The top rear of a small camera quadcopter's body needs a removable deck that closes the hull behind and beside the battery pack. Measured from the middle line, the rotors' centre and the ground, it rests on the hull's rim, which is 34 mm out at y 44 and closes round the tail at y 85. The rim's outer edge is at z 47 to 47.4 from y 38 aft, and climbs forward to about z 50.5 at y 25. The pack lifts out upward; its lid is 21 to 23 mm in half width, ends at y 59.4, and has skirts across the flanks as far as about y 25. A frame with its top at z 45.8 can take fixings from below at x ±15.4, y 64.5. Two lamps behind the tail face must shine aft through clear lenses 13.2 x 2.2 mm, between x 2 and 15.3 on each side and z 51.6 and 53.9. The lamps stand on the frame at x ±8.5 and z 46.6 to 48.4, with their aft faces at y 77.1. Blades sweep above z 63. It sees handling loads only, outdoors, and 30,000 are needed a year.

The pack must lift straight out, so the deck becomes a U round the rear of its lid, with a 0.15 mm allowance at the sides and, behind, 0.55 mm on the middle line that narrows to 0.25 mm at the corners. PC-ABS, injection moulded, suits a visible shell that carries only handling loads.

The crown is 1.5 mm thick, and the bevel round it 2.2 mm measured upright. The outside follows the hull's flanks, so the two read as one body.

Two bosses, 3.6 mm across at their tips, reach down to the frame at z 45.8. They take 1.7 mm thread-forming screws from below, so no screw shows on top. Their cored holes run past the screws' tips to z 55.5, at the deck's inner face, and leave 1.6 mm over them. Holes 1.7 mm shorter would take the screws as well, but would leave 3.3 mm of solid plastic beside a 1.5 mm wall, and draw sink marks in the visible crown.

The screws don't hold down the U's two arms, which run 35 mm forward from the rear of the lid. Taken as a strip 14 mm wide and 1.8 mm thick, sloping at 35°, with a modulus of 2,300 MPa, an arm's tip lifts about 0.6 mm for each newton. So the pack holds them: under each arm two ribs, 0.9 mm thick, at y 28 and 32, reach 0.9 mm beneath the edge of its lid. A rising arm meets the lid after 0.2 mm, and the pack's latches, which have 0.3 mm of play, stop them both. The ribs stay 0.5 mm clear of the pack's tub, so it still lifts straight out, and they need no slide in the mould, as snap hooks would. With the pack out the arms are free again. Even 10 N, which lifts a tip 6 mm, then stresses an arm to only some 38 MPa, and PC-ABS yields at about 50, so it springs back.

The lamp windows face aft, across the mould's opening, so a slide forms them. Each is 13.3 x 2.3 mm with 0.8 mm corners, and leaves 0.04 mm round its lens for bonding. Their centres are at z 52.7 and the lamps' at 47.5, so from where the lamps stand direct light leaves only at some 30 to 50° upward, and nobody level with the craft or below it sees a lamp. The frame's designer is therefore asked to raise them 5.2 mm, on a rib along the frame's rear edge, 28 mm long, from y 74.5 to 76. At z 51.8 to 53.6 they shine level through the windows, and still clear the deck's inner face by about 1 mm.

CAD program (CadQuery, mm):

```python
"""Tail deck."""

import math
from itertools import accumulate
import cadquery as cq

SIDES = (1, -1)
GAP = 0.15  # seam between mouldings
PILOT = 1.35  # cored hole for a thread-forming screw
DECK_WALL = 1.5
BEVEL_DROP = 2.2
RIM_Z = 44.7
SKIN_TOP = 62
RIM = [(27.4, -80.3), (31.5, -70.9), (33, -64), (33.9, -58), (34.2, -53), (34.5, -48), (34.8, -41), (34.9, -32), (34.1, -25.5),
       (31.4, -20.7), (29, -17), (27.5, -13), (27.2, -5), (27, 8), (26.9, 19), (27.2, 25), (28.3, 28.3), (30.2, 31.5), (33.4, 38), (34.1, 44),
       (34, 52), (33.9, 57), (33.7, 62), (33.4, 68), (31.8, 75), (27.3, 80.7), (18, 84.2), (0, 85.3)]
CREASES = (9, 17, 20)  # the rim's points at which the runs of a flank begin and end
BEVEL_LOW, BEVEL_HIGH = 46, 60
BEVEL = [((28, -98), (5, -98)), ((33.6, -84), (9.2, -84)), ((37.6, -71), (12.4, -71)), ((39.5, -58), (15.6, -58)), ((40, -44), (18.6, -44)),
         ((40, -30), (20, -30)), ((38.6, -22), (20.6, -22)), ((34, -13), (21.7, -13)), ((32.7, -3), (21.8, -3)), ((32.4, 12), (21.4, 12)),
         ((32.8, 23), (20.9, 23)), ((36.6, 33), (19.6, 33)), ((38.6, 43), (18.9, 43)), ((38.8, 58), (17.9, 58)), ((37.6, 72), (16.9, 71)),
         ((31.3, 82.2), (15.4, 76.8)), ((20.3, 86), (10.7, 79)), ((0, 87.3), (0, 79.4))]
CROWN_HALF = 45
CROWN = [(-100, 52.4, 7), (-86, 54.7, 7), (-70, 56.8, 7), (-50, 58.2, 7), (-31, 58.7, 6.6), (0, 58.8, 5.3), (40, 58.3, 3.8), (60, 57.6, 2.4), (82, 56, 1), (96, 54.6, 0.8)]
TAIL_LAMP = (2, 15.3, 51.6, 53.9)
TAIL_DECK_SCREWS = [(s * 15.4, 64.5) for s in SIDES]
FRAME_TOP = 45.8
LID = (-34.2, 59.8, 22.9, 21.2)  # front, rear, half widths there
SKIRT = (-14.8, 24.8, 31)
LID_RIBS = (20.8, 25, 53.5, 55.8)  # x and z limits of the ribs that reach under the lid's edge
RIB_Y, RIB_THICK = (28, 32), 0.9  # thin enough not to sink the bevel


def slope(length, degrees):
    return abs(length) * math.tan(math.radians(degrees))


def post(at, z_root, z_tip, d, draft=0.6):
    """A boss or core pin along z: d across at its tip, wider at its root."""
    height = z_tip - z_root
    return cq.Solid.makeCone(d / 2 + slope(height, draft), d / 2, abs(height), cq.Vector(*at, z_root), cq.Vector(0, 0, height))


def pilot(at, z_mouth, z_end):
    """The cored hole of a thread-forming screw; its size holds at half depth."""
    return post(at, z_mouth, z_end, PILOT - slope(z_end - z_mouth, 0.6))


def chords(points):
    return [0, *accumulate(math.dist(a, b) for a, b in zip(points, points[1:]))]


def whole(half):
    """A half outline that ends on the middle line, and its mirror image on the way back."""
    return [*half, *[(-x, *rest) for x, *rest in half[-2::-1]]]


def inset(half, wall):
    """A half outline moved inward."""
    loop, inner = whole(half), []
    for before, here, after in zip(loop[-1:] + loop, loop[:len(half)], loop[1:]):
        a = (cq.Vector(*here) - cq.Vector(*before)).normalized()
        b = (cq.Vector(*after) - cq.Vector(*here)).normalized()
        way = (a + b).normalized()
        inner.append((here[0] - way.y * wall / way.dot(a), here[1] + way.x * wall / way.dot(a)))
    return inner


def hull_ring(half, z):
    """One level of the hull's rear: the runs between the creases on each side, and the tail."""
    points = [cq.Vector(x, y, z) for x, y in whole(half)]
    params = chords(whole(RIM))
    flanks = cq.Edge.makeSpline(points, parameters=params)

    def run(first, last):
        ways = [flanks.tangentAt(params[i], mode="parameter") for i in (first, last)]
        return cq.Edge.makeSpline(points[first:last + 1], ways, parameters=params[first:last + 1])

    end = len(points) - 1
    side = [run(first, last) for first, last in zip(CREASES, CREASES[1:])]
    tail = run(CREASES[-1], end - CREASES[-1])
    other_side = [edge.mirror("YZ") for edge in reversed(side)]
    front = cq.Edge.makeLine(points[end - CREASES[0]], points[CREASES[0]])
    return cq.Wire.assembleEdges([*side, tail, *other_side, front])


def skin():
    """The hull's brow, which runs on above the deck."""
    brow = inset(RIM, -slope(SKIN_TOP - RIM_Z, 0.8))
    return cq.Workplane(obj=cq.Solid.makeLoft([hull_ring(RIM, RIM_Z), hull_ring(brow, SKIN_TOP)], True))


def roof(share=0):
    """All that lies under the crowned deck and its bevel; share 1 lies a wall lower."""
    low, high = (whole(half) for half in zip(*BEVEL))
    rings = []
    for outline, z in ((low, 0), (low, BEVEL_LOW), (high, BEVEL_HIGH)):
        points = [cq.Vector(x, y, z - share * BEVEL_DROP) for x, y in outline]
        curve = cq.Edge.makeSpline(points, parameters=chords(low))
        rings.append(cq.Wire.assembleEdges([curve, cq.Edge.makeLine(points[-1], points[0])]))
    arches = []
    for y, z, fall in CROWN:
        z -= share * DECK_WALL
        points = [cq.Vector(s * CROWN_HALF, y, z - fall * s * s) for s in (-1, 0, 1)]
        arch = cq.Edge.makeSpline(points, parameters=[0, 1, 2])
        corners = [points[-1], cq.Vector(CROWN_HALF, y, -5), cq.Vector(-CROWN_HALF, y, -5), points[0]]
        arches.append(cq.Wire.assembleEdges([arch, *[cq.Edge.makeLine(a, b) for a, b in zip(corners, corners[1:])]]))
    return cq.Workplane(obj=cq.Solid.makeLoft(rings, True)).intersect(cq.Workplane(obj=cq.Solid.makeLoft(arches)))


def lid_plan(z):
    """What the pack's lid takes out of the deck, from z up."""
    front, rear, wide, narrow = LID
    r = 3.5
    half = [(wide - r, front + 4.3), (narrow - r, rear - 3.8), (0, rear - r)]
    return cq.Workplane(origin=(0, 0, z)).polyline(whole(half)).close().offset2D(r + GAP).extrude(16)


def lid_skirts():
    """The room of the lid's skirts across the waist."""
    y0, y1, low = SKIRT
    return (
        cq.Workplane("YZ")
        .polyline([(y0 + 4, low + 2), (y1 - 4.4, low + 2), (y1 - 0.3, 65), (y0 + 1, 65)])
        .close()
        .offset2D(2 + GAP)
        .extrude(45, both=True)
    )


def lamp_windows():
    x0, x1, z0, z1 = TAIL_LAMP
    return (
        cq.Workplane(origin=(0, 92, (z0 + z1) / 2))
        .pushPoints([(s * (x0 + x1) / 2, 0) for s in SIDES])
        .box(x1 - x0, 26, z1 - z0)
        .edges("|Y")
        .fillet(0.8)
    )


def lid_ribs():
    """They reach under the edge of the pack's lid, which so holds down the deck's arms."""
    tip, root, low, top = LID_RIBS
    return (
        cq.Workplane(origin=(0, 0, low))
        .pushPoints([(s * (tip + root) / 2, y) for s in SIDES for y in RIB_Y])
        .box(root - tip, RIB_THICK, SKIN_TOP - low, centered=(True, True, False))
        .intersect(roof(0.5))
        .cut(lid_plan(top))
    )


def make_tail_deck():
    front = cq.Workplane(origin=(0, -50, 0)).box(100, 100, 70, centered=(True, True, False))
    shell = skin().intersect(roof()).cut(roof(1)).cut(front).cut(lid_skirts()).cut(lid_plan(50))
    for at in TAIL_DECK_SCREWS:
        boss = cq.Workplane(obj=post(at, SKIN_TOP, FRAME_TOP, 3.6)).intersect(roof(0.5))
        shell = shell.union(boss)
        shell = shell.cut(cq.Workplane(obj=pilot(at, FRAME_TOP - 0.1, FRAME_TOP + 9.7)))  # up to the deck's inner face, against sink marks
    return shell.union(lid_ribs()).cut(lamp_windows())


result = make_tail_deck()
```
